Two rigid shells sit on the back of a little finger, and this soft piece holds them there while the joint between them bends by up to 86 degrees. Measured along the finger from the knuckle's axis, the joint is at 22 mm, the shells have pairs of stitch holes 7.5 mm each side of the middle at 8.7, 16.7 and 30.5 mm, their undersides lie 9.5 mm above the finger's axis, and another soft piece takes over at 34.5 mm. It is worn on bare skin, should leave the first 4 mm from the knuckle free, must take a finger up to 24 mm wide and 16 mm thick, and is needed 40 times a year.

The back of the joint has to grow as the finger bends. At 9.5 mm from the joint's axis, 86 degrees add 9.5 × 1.5 = 14 mm, and the cloth between the two nearest stitch rows is 13.8 mm long. It must therefore stretch to about twice its length, so I choose an elastic fabric. Its life at that stretch has to be tested.

The cuff is cut flat, wrapped once round the finger and sewn, which needs only a pattern and a sewing machine. Its two edges lap by 6 mm on the palm side, away from the shells' stitches.

It runs from 5 to 34.5 mm, so it is sewn to both shells and meets the next piece under the second one. To hold the shells, it has to grip the finger. An oval finger of 24 by 16 mm is about 64 mm round. An inside of 27 by 17 mm would clear it, but is about 77 mm round, so the cloth would hang 13 mm slack. I therefore make the inside about 60 mm round. The largest finger stretches it by about 4 mm, so the fabric must stretch both ways. With cloth 1 mm thick, the cuff measures 25 by 13 mm outside before it is put on, or 14 mm over the lap, and 23 by 11 mm inside. Its back is nearly flat out to the stitches. For a slimmer finger the pattern is cut to about 5% less than the wearer's own girth, so that the cloth is always lightly stretched. I ask the next piece's designer for the same 60 mm round the inside where the two meet, so that its edge doesn't stand open there.

Corners of 6 mm radius keep it from creasing along the finger. Under the joint, a full bend takes away 8.5 × 1.5 = 13 mm of length, so the cloth folds there, where the lap makes it double. Whether that chafes bare skin has to be tested.

CAD program (build123d, mm):

```python
"""Little cuff."""

import functools
import math
from bisect import bisect
from collections import namedtuple
from build123d import *

SIDES = (-1, 1)
UP = (Align.CENTER, Align.CENTER, Align.MIN)
DOWN = (Align.CENTER, Align.CENTER, Align.MAX)
PUSH = 0.2
BASE_T = 4
HEAD_Y, HEAD_HALF, HEAD_FRONT = 217, 42, 245.5
HEAD_EDGE = ((HEAD_HALF, 224), (38, 235.5), (28, 242.5))
APRON_H = 6
RAIL_H = 8
HOUSING_FRONT = 222
DUCT_X = 12.5
DUCT_FLARE_L = 6
CORD_LAY = 0.8
LANE_XS = (10.5, 17)
Finger = namedtuple("Finger", "knuckle splay roll start lengths stall arch drift share mouth")
FINGERS = {
    "Little": Finger((-37.8, 241, -21), 10.5, -8, 3.5, (22, 25, 29), (5, 29, 30, 11), 5, -3, 0.66, (4.5, 3.5)),
    "Ring": Finger((-10.8, 246, -21), -3, -1, 13, (32, 33, 39), (13, 27, 36, 8), 6, 1, 0.63, (0, 2.2)),
    "Middle": Finger((15, 246, -21), -10, 0, 14, (41, 37, 44), (15, 23, 35, 5), 4, 1, 0.63, (0, 2.2)),
    "Index": Finger((35.4, 243, -21), -22, -2, 9, (32, 38, 37), (13, 21, 32, 4), 3, 2, 0.65, (-1.6, 2.2)),
}
PHALANGES = ("proximal", "middle", "distal")
SHELL_SIDE = ((11, 9.5), (11, 17), (9.6, 24), (6, 27.5))  # half the faceted section, from the finger's axis
SHELL_ROOM = ((2.4, 11.3), (6.2, 11.3), (9.4, 14.5), (9.4, 17), (8.1, 23.2), (5.3, 25.9), (2.4, 25.9))  # the hollow on each side of the rib
SHELL_GAP, SEAM, ROOT_TAPER = 0.1, 0.5, (1.5, 7)
TENDON_RISE, TENDON_BORE = 12.5, 2.4  # it runs within the faces that butt, so more pull can't bend a straight finger backward
MOUTH_D, MOUTH_L = 5, 9  # the first shell takes it through a curved trumpet
HEEL_W, HEEL_TOP, HEEL_TIP, HEEL_ROOT = 4, 5.4, 2.6, 3
STITCH_D, STITCH_IN, STITCH_PITCH = 2, 3.5, 8  # slanted holes through each shell's lower edges, by which its sleeve is sewn on
ANCHOR_AF = 5
ANCHOR_L = 10
ANCHOR_Z = 14.5
ANCHOR_BACK = 8
KNOT_D = 4.6
STALL_T, STALL_R, STALL_LAP, STALL_PLAY = 1, 7.5, 6, 0.05  # elastic cloth, lapped and sewn under the finger
SNUG = {("Little", 0): (25, 13, 6)}  # width, height and corner radius of a cuff (0) before it is put on: 60 round the inside, to grip a finger that is 64 round
GUSSET_TAB, GUSSET_R = 5, 1  # the wall that closes a sleeve, sewn in at the wearer's fingertip
LINER_D = 3
LINER_BORE = 2
LINER_R = 10
LINER_ENTRY = 6
FLARE_R, FLARE_ANGLE = 5, 26  # its ends are trumpets
GUIDE_WAYS = {"Little": ((-26.5, 236.6), 7), "Ring": ((-8.7, 240), 5.1), "Middle": ((12.2, 239.7), 5.1), "Index": ((24.8, 237), 6.5)}
GUIDE_Z = 3
SPLINT_ROWS = ((-12, -34, 29, 0, 18), (-4, -37, 32, 0, 19), (12, -42, 37, 0, 23), (32, -43, 39, 0, 26), (66, -43, 40, 0, 26), (104, -43, 36, 0, 26), (120, -43, 37, 0, 26), (136, -43, 35, 0, 26), (160, -43, 39, 1, 23),
               (178, -43, 44, 3, 21), (193, -42, 51, 2.5, 21), (207, -42, 56, 1, 23), (220, -42, 53, 0.5, 24), (233, -43, 46, 0.8, 24), (242, -44, 41, 0.8, 24), (250, -45, 38, 0.8, 24))
SPLINT_ENDS, SPLINT_T = (-4, 242), 2
SEAM_Z, PALM_FLAT = -30, 16
PANELS = {"back": (-0.7, 3), "palm": (3, 5)}  # they part beside the palm stay, where the brace opens flat and draws in by the gap
WRIST_Y, WRIST_Z, FOREARM_SLOPE, WRIST_ANGLE, WRIST_R = 190, -64, 2, 20, 60
BINDING_W, BINDING_T, PATCH_T, STRAP_T, STRAP_R = 7, 1, 0.5, 1, 3
CLOTH_REACH, STRAP_KNEE = 70, 25
PATCHES = {
    "Thumb patch": ((37, 193), (CLOTH_REACH, 193), (CLOTH_REACH, 234), (38, 234)),
    "Waist patch": ((30.5, 108), (CLOTH_REACH, 108), (CLOTH_REACH, 140.5), (30.5, 140.5)),
    "Elbow patch": ((30, 11), (CLOTH_REACH, 11), (CLOTH_REACH, 65), (40, 65), (30, 52.5)),
}
Strap = namedtuple("Strap", "places ys width tab")
STRAPS = {
    "Wrist strap": Strap((2, 6.4), (141, 160), 51.5, ((32, 141), (CLOTH_REACH, 141), (CLOTH_REACH, 192.5), (32, 192.5))),
    "Forearm strap": Strap((2, 6.1), (66, 58), 40, ((28.5, 51.5), (40, 66), (CLOTH_REACH, 66), (CLOTH_REACH, 106), (36, 106), (32.5, 101))),
    "Palm strap": Strap((3.8, 6), (215, 215), 19, ()),
}
SPLINT_TOP = -BASE_T - RAIL_H
LANES = dict(zip(FINGERS, (-LANE_XS[1], -LANE_XS[0], *LANE_XS)))
SHELL_FOOT, SHELL_TOP = SHELL_SIDE[0][1], SHELL_SIDE[-1][1]


def across(y):
    """The plane across the arm at y; what is sketched on it is extruded toward the elbow."""
    return Plane.XZ.offset(-y)


def mirrored(half):
    """A symmetric outline from its right half."""
    return [*half, *((-x, z) for x, z in reversed(half))]


def finger_place(name):
    return Pos(FINGERS[name].knuckle) * Rot(0, FINGERS[name].roll, 0) * Rot(0, 0, FINGERS[name].splay)


def joint_ys(name):
    """The wearer's three joints and the last shell's end, along the finger."""
    return [sum(FINGERS[name].lengths[:k]) for k in range(4)]


def duct_lay(name):
    """Two tendons lie side by side in a duct, the outer finger's on the outside."""
    return CORD_LAY * (1 if abs(LANES[name]) == LANE_XS[1] else -1)


def guide_way(name):
    """The corners of a tendon's way across the head: the duct's mouth, the knee in the guide, and the first shell's mouth."""
    finger, (aside, up) = FINGERS[name], FINGERS[name].mouth
    duct = Vector(math.copysign(DUCT_X + duct_lay(name), LANES[name]), HOUSING_FRONT - DUCT_FLARE_L / 2, GUIDE_Z)
    return duct, Vector(*GUIDE_WAYS[name][0], GUIDE_Z), (finger_place(name) * Pos(aside, finger.start, TENDON_RISE + up)).position


def liner_ends(name, inset=0):
    """The liner's two ends, each as a plane that looks out along the tendon."""
    duct, knee, mouth = guide_way(name)
    return [Plane(knee + (far - knee).normalized() * (reach - inset), z_dir=far - knee) for far, reach in ((duct, LINER_ENTRY), (mouth, GUIDE_WAYS[name][1]))]


def liner_room(name, radius, beyond):
    """All that lies within a radius of the liner's middle, with a trumpet at each end that runs on straight for some way."""
    angle, curl = math.radians(FLARE_ANGLE), FLARE_R + LINER_BORE / 2 - radius
    ends = liner_ends(name, FLARE_R * math.sin(angle))
    trumpet = [(radius + curl * (1 - math.cos(a)), curl * math.sin(a)) for a in (0, angle / 2, angle)]
    tip = FLARE_R * math.sin(angle) + beyond
    with BuildPart() as room:
        with BuildLine() as path:
            FilletPolyline(ends[0].origin, guide_way(name)[1], ends[1].origin, radius=LINER_R)
        with BuildSketch(ends[0]):
            Circle(radius)
        sweep(path=path.line)
        for end in ends:
            with BuildSketch(Plane(end.origin, x_dir=end.x_dir, z_dir=-end.y_dir)):
                with BuildLine():
                    ThreePointArc(*trumpet)
                    Polyline(trumpet[-1], (trumpet[-1][0], tip), (0, tip), (0, 0), trumpet[0])
                make_face()
            revolve(axis=Axis(end.origin, end.z_dir))
    return room.part


def bowed(edge, front, rear, grow=0):
    """An outline that is bowed toward the fingers: a corner arc at each side, and one arc across."""
    (x0, y0), (x1, y1), (x2, y2) = [(x + grow * math.cos(math.radians(a)), y + grow * math.sin(math.radians(a))) for (x, y), a in zip(edge, (0, 35, 70))]
    with BuildSketch() as outline:
        with BuildLine():
            Polyline((-x0, y0), (-x0, rear), (x0, rear), (x0, y0))
            for s in SIDES:
                ThreePointArc((s * x0, y0), (s * x1, y1), (s * x2, y2))
            ThreePointArc((x2, y2), (0, front + grow), (-x2, y2))
        make_face()
    return outline.sketch


def heel(name):
    """The first shell's heel, in the finger's frame. It follows the tendon from above, and its tip is shaped to the guide's face."""
    _, knee, mouth = guide_way(name)
    level = Vector(mouth.X - knee.X, mouth.Y - knee.Y)
    root, tip = level.length + HEEL_ROOT, GUIDE_WAYS[name][1]
    with BuildPart() as blade:
        with BuildSketch(Plane((knee.X, knee.Y, 0), x_dir=level, z_dir=level.cross(Vector(0, 0, 1)))):
            Polygon((0, HEEL_TIP), (tip, HEEL_TIP), (root, mouth.Z + MOUTH_D - 1), (root, HEEL_TOP), (0, HEEL_TOP), align=None)
        extrude(amount=HEEL_W / 2, both=True)
        extrude(bowed(HEAD_EDGE, HEAD_FRONT, HEAD_Y, SHELL_GAP), amount=APRON_H, both=True, mode=Mode.SUBTRACT)
    return blade.part.moved(finger_place(name).inverse())


def mouth_way(name, t):
    """The middle of the first shell's trumpet, from its throat (0) to its mouth (1), in the finger's frame."""
    aside, up = FINGERS[name].mouth
    return Vector(aside * t * t, FINGERS[name].start + MOUTH_L * (1 - t), TENDON_RISE + up * t * t)


def shell(name, k):
    """Shell k of a finger, in the finger's frame: y from the knuckle, z from the finger's axis."""
    ys, half = joint_ys(name), SHELL_SIDE[0][0]
    y0, y1 = ys[k] + SHELL_GAP if k else FINGERS[name].start, ys[k + 1] - SHELL_GAP
    with BuildPart() as piece:
        with BuildSketch(across(y1)):
            Polygon(*mirrored(SHELL_SIDE), align=None)
            fillet([v for v in vertices() if v.Y > SHELL_FOOT + 1], 2)
        extrude(amount=y1 - y0)
        chamfer([e for end in (0, -1) for e in piece.edges().group_by(Axis.Y)[end]], SEAM)
        far, near = y1 - (ANCHOR_BACK + ANCHOR_AF) * (k == 2), y0 + MOUTH_L * (k == 0)
        with BuildSketch(across(far)):
            for s in SIDES:
                Polygon(*[(s * x, z) for x, z in SHELL_ROOM[::s]], align=None)
        extrude(amount=far - near, mode=Mode.SUBTRACT)
        if k == 0:
            with BuildSketch(Plane.XY.offset(SHELL_FOOT)):  # the root narrows between its neighbours
                for s in SIDES:
                    Polygon((s * (half - ROOT_TAPER[0]), y0), (s * (half + ROOT_TAPER[0]), y0), (s * (half + ROOT_TAPER[0]), y0 + 2 * ROOT_TAPER[1]), align=None)
            extrude(amount=SHELL_TOP, dir=(0, 0, 1), mode=Mode.SUBTRACT)
            add(heel(name))
            for t in (0, 0.5, 1):  # the trumpet of the tendon's bore
                centre = mouth_way(name, t)
                with BuildSketch(across(centre.Y)):
                    with Locations((centre.X, centre.Z)):
                        Circle((TENDON_BORE + PUSH + (MOUTH_D - TENDON_BORE - PUSH) * t * t) / 2)
            loft(mode=Mode.SUBTRACT)
        with Locations(*[Location((0, y, TENDON_RISE), (turn, 0, 0)) for y, turn, used in ((y0, 90, k > 0), (y1, -90, k < 2)) if used]):  # the other mouths are eased
            Cone(TENDON_BORE / 2 - PUSH, TENDON_BORE / 2 + SEAM, 3 * SEAM, align=DOWN, mode=Mode.SUBTRACT)
        start, end = Vector(0, near, TENDON_RISE), Vector(0, ys[3] - ANCHOR_BACK, ANCHOR_Z) if k == 2 else Vector(0, y1, TENDON_RISE)
        with Locations(Plane(start, z_dir=end - start)):
            Cylinder(TENDON_BORE / 2, (end - start).length, align=UP, mode=Mode.SUBTRACT)
            if k == 2:
                Cylinder(TENDON_BORE / 2, SEAM, align=DOWN, mode=Mode.SUBTRACT)
        middle = (y0 + y1 - ANCHOR_AF * (k == 2)) / 2
        with Locations(*[Location((s * (half - STITCH_IN), middle + row * STITCH_PITCH / 2, SHELL_FOOT), (0, s * 45, 0)) for s in SIDES for row in SIDES]):
            Cylinder(STITCH_D / 2, 4 * STITCH_IN, mode=Mode.SUBTRACT)
        if k == 2:
            with BuildSketch(Plane.YZ.offset(ANCHOR_L / 2)):  # the anchor's pocket opens on the little-finger side, where a key reaches its screw
                with Locations((end.Y, ANCHOR_Z)):
                    RegularPolygon((ANCHOR_AF + PUSH) / 2, 6, major_radius=False, rotation=30)
            extrude(amount=-2 * half, mode=Mode.SUBTRACT)
            with Locations(Location(end, (-90, 0, 0))):  # the knot's pocket
                Cylinder(KNOT_D / 2, ANCHOR_BACK, align=UP, mode=Mode.SUBTRACT)
    return piece.part


def tendon_liner(name):
    """Pushed round its bend and flared at both ends, so that it can't creep out."""
    with BuildPart() as liner:
        add(liner_room(name, LINER_D / 2, 0))
        add(liner_room(name, LINER_BORE / 2, 1), mode=Mode.SUBTRACT)
    return liner.part


def quarter(centre, a, b):
    """A quarter oval from centre + a round to centre + b."""
    return Edge.make_bezier(centre + a, centre + a + b, centre + b, weights=[1, math.sqrt(0.5), 1])


def stall_ys(name):
    """Where a sleeve's cuff begins, where it meets the cot half way along the middle shell, and where the cot ends."""
    ys, (start, _, _, past) = joint_ys(name), FINGERS[name].stall
    return start, (ys[1] + ys[2]) / 2, ys[3] + past


def stall_half(name, y):
    """Half the sleeve's width at y."""
    (start, _, end), (_, root, tip, _) = stall_ys(name), FINGERS[name].stall
    return (root + (tip - root) * (y - start) / (end - start)) / 2


def stall_arch(name):
    """The radius of the arch that the cot ends in."""
    rise = FINGERS[name].arch
    return (stall_half(name, stall_ys(name)[2]) ** 2 + rise ** 2) / (2 * rise)


def stall_section(name, y, size=None):
    """The cloth goes once round the finger, and its two edges lap underneath. size: its width, height and corner radius, if it is cut to grip."""
    width, height, radius = size or (2 * stall_half(name, y), 2 * SHELL_FOOT, STALL_R)
    palm = SHELL_FOOT - height  # the back stays against the shells
    with BuildSketch(across(y)) as section:
        with BuildLine():
            for inset in (0, STALL_T):
                x, top, bottom = width / 2 - inset, SHELL_FOOT - inset, palm + inset
                low = bottom - STALL_T - STALL_PLAY
                FilletPolyline((-STALL_LAP / 2, bottom), (x, bottom), (x, top), (-x, top), (-x, low), (STALL_LAP / 2, low), radius=radius - inset)
            Line((-STALL_LAP / 2, palm), (-STALL_LAP / 2, palm + STALL_T))
            Line((STALL_LAP / 2, low), (STALL_LAP / 2, low - STALL_T))
        make_face()
    return section.sketch


def stall(name, k):
    """The cuff (0) or the cot (1) of a finger's sleeve. Its back stretches over the joint, between the stitches of two shells."""
    y0, y1 = stall_ys(name)[k:k + 2]
    sections = [stall_section(name, y, SNUG.get((name, k))) for y in (y0, y1)]
    with BuildPart() as sleeve:
        loft(sections, ruled=True)
        if k:
            with BuildSketch():
                with Locations((0, y1 - stall_arch(name))):
                    Circle(stall_arch(name))
                    Rectangle(2 * stall_arch(name), 2 * y1, align=(Align.CENTER, Align.MAX))
            extrude(amount=2 * SHELL_FOOT, both=True, mode=Mode.INTERSECT)
    return sleeve.part


def gusset_y(name):
    """The gusset's inner face lies at the fingertip."""
    return joint_ys(name)[3]


def gusset_flat(name):
    """Half the sleeve's flat back, where the gusset's tabs end."""
    return stall_half(name, gusset_y(name) + STALL_T - GUSSET_TAB) - STALL_R


def gusset(name):
    """A wall across the cot, with a tab along the back and one along the palm side to sew it in. Its outer face lies on y = 0."""
    flat, high = gusset_flat(name), SHELL_FOOT - STALL_T
    with BuildPart() as wall:
        with BuildSketch(Plane.YZ):
            for inset, mode in ((0, Mode.ADD), (STALL_T, Mode.SUBTRACT)):
                with Locations((GUSSET_TAB, 0)):
                    RectangleRounded(2 * (GUSSET_TAB - inset), 2 * (high - inset), GUSSET_R + STALL_T - inset, mode=mode)
            Rectangle(2 * GUSSET_TAB, 4 * high, mode=Mode.INTERSECT)
        extrude(amount=flat, both=True)
        with BuildSketch(across(STALL_T)):
            SlotCenterToCenter(2 * flat, 2 * (STALL_R - STALL_T))
        extrude(amount=STALL_T)
    return wall.part


def splint_row(y):
    """The splint's row at y, on curves that pass through the given rows and never overshoot them."""
    rows = SPLINT_ROWS
    k = min(max(bisect([r[0] for r in rows], y) - 1, 0), len(rows) - 2)
    step = rows[k + 1][0] - rows[k][0]
    t = (y - rows[k][0]) / step

    def slope(j, i):
        p, q = [(rows[m + 1][i] - rows[m][i]) / (rows[m + 1][0] - rows[m][0]) for m in (max(j - 1, 0), min(j, len(rows) - 2))]
        return 2 * p * q / (p + q) if p * q > 0 else 0

    return [(1 + 2 * t) * (1 - t) ** 2 * rows[k][i] + t * (1 - t) ** 2 * step * slope(k, i) + t * t * (3 - 2 * t) * rows[k + 1][i] + t * t * (t - 1) * step * slope(k + 1, i) for i in range(1, 5)]


def palm_z(y, inset):
    """The palm side: two straights that meet at the wrist's angle, with a bend between them."""
    low, high = math.radians(FOREARM_SLOPE), math.radians(FOREARM_SLOPE + WRIST_ANGLE)
    r, centre = WRIST_R - inset, WRIST_Z + WRIST_R
    angle = min(max(math.asin(max(min((y - WRIST_Y + 10) / r, 1), -1)), low), high)
    return centre - r * math.cos(angle) + (y - WRIST_Y + 10 - r * math.sin(angle)) * math.tan(angle)


def splint_run(y, inset, start, end):
    """The edges of the splint's section at y from one place round to another, inset from the outside."""
    left, right, sink, back = splint_row(y)
    grow = [math.hypot(1, b - a) for a, b in zip(splint_row(y - 0.5), splint_row(y + 0.5))]
    left, right = left + inset * grow[0], right - inset * grow[1]
    ring = []
    for top, flat, first, last in ((SPLINT_TOP - sink - inset, back, left, right), (palm_z(y, inset), -PALM_FLAT, right, left)):
        rise = Vector(0, 0, top - SEAM_Z)
        ring += [quarter(Vector(-flat, y, SEAM_Z), Vector(first + flat, 0, 0), rise), Edge.make_line((-flat, y, top), (flat, y, top)), quarter(Vector(flat, y, SEAM_Z), rise, Vector(last - flat, 0, 0))]
    return [ring[k % 6].trim(max(start - k, 0), min(end - k, 1)) for k in range(math.floor(start), math.ceil(end))]


def splint_layer(places, outer, inner, y0, y1):
    """A layer of cloth between two places round the splint and two insets."""
    count, sections = max(math.ceil((y1 - y0) / 6), 3), []
    for k in range(count + 1):
        a, b = [splint_run(y0 + (y1 - y0) * k / count, inset, *places) for inset in (outer, inner)]
        sections.append(Wire([*a, Edge.make_line(a[-1] @ 1, b[-1] @ 1), *b, Edge.make_line(b[0] @ 0, a[0] @ 0)]))
    return Solid.make_loft(sections)


def binding(end, panel):
    """Tape that is folded round a panel's edge at the elbow (0) or at the knuckles (1)."""
    edge, inward = SPLINT_ENDS[end], -SIDES[end]
    with BuildPart() as tape:
        add(splint_layer(PANELS[panel], -BINDING_T, SPLINT_T + BINDING_T, *sorted((edge, edge + inward * BINDING_T))))
        for outer in (-BINDING_T, SPLINT_T):
            add(splint_layer(PANELS[panel], outer, outer + BINDING_T, *sorted((edge + inward * BINDING_T, edge + inward * BINDING_W))))
    return tape.part


def patch(name):
    ys = [y for _, y in PATCHES[name]]
    with BuildPart() as piece:
        add(splint_layer((2, 3), -PATCH_T, 0, min(ys) - 1, max(ys) + 1))
        with BuildSketch():
            Polygon(*PATCHES[name], align=None)
        extrude(amount=WRIST_Z, mode=Mode.INTERSECT)
    return piece.part


def strap(name):
    places, (end, root), width, tab = STRAPS[name]
    edge = [(-CLOTH_REACH, root), (-STRAP_KNEE, root), (STRAP_KNEE, end), (CLOTH_REACH, end)]
    with BuildPart() as reach:
        with BuildSketch(Plane.XY.offset(SEAM_Z)):  # under the palm
            Polygon(*edge, *((x, y + width) for x, y in reversed(edge)), align=None)
        extrude(amount=WRIST_Z)
        if tab:
            with BuildSketch(Plane.XY.offset(SEAM_Z)):  # its root and its tab on the back
                Polygon(*tab, align=None)
                fillet([v for v in vertices() if v.X < tab[-1][0] + 1], STRAP_R)
                Polygon(*edge[:2], *((x, y + width) for x, y in edge[1::-1]), align=None)
            extrude(amount=-SEAM_Z)
    span = reach.part.bounding_box()
    with BuildPart() as piece:
        add(splint_layer(places, -STRAP_T, 0, span.min.Y - 1, span.max.Y + 1))
        add(reach.part, mode=Mode.INTERSECT)
    return piece.part


FAMILIES = {
    **{f"{name} {part} shell": functools.partial(shell, name, k) for name in FINGERS for k, part in enumerate(PHALANGES)},
    **{f"{name} {part}": functools.partial(stall, name, k) for name in FINGERS for k, part in enumerate(("cuff", "cot"))},
    **{f"{name} gusset": functools.partial(gusset, name) for name in FINGERS},
    **{f"{name} liner": functools.partial(tendon_liner, name) for name in FINGERS},
    **{name: functools.partial(patch, name) for name in PATCHES},
    **{name: functools.partial(strap, name) for name in STRAPS},
    **{f"{side} {panel} binding": functools.partial(binding, end, panel) for end, side in enumerate(("Elbow", "Knuckle")) for panel in PANELS},
}

result = [make() for name, make in FAMILIES.items() if name == 'Little cuff'][0]
```
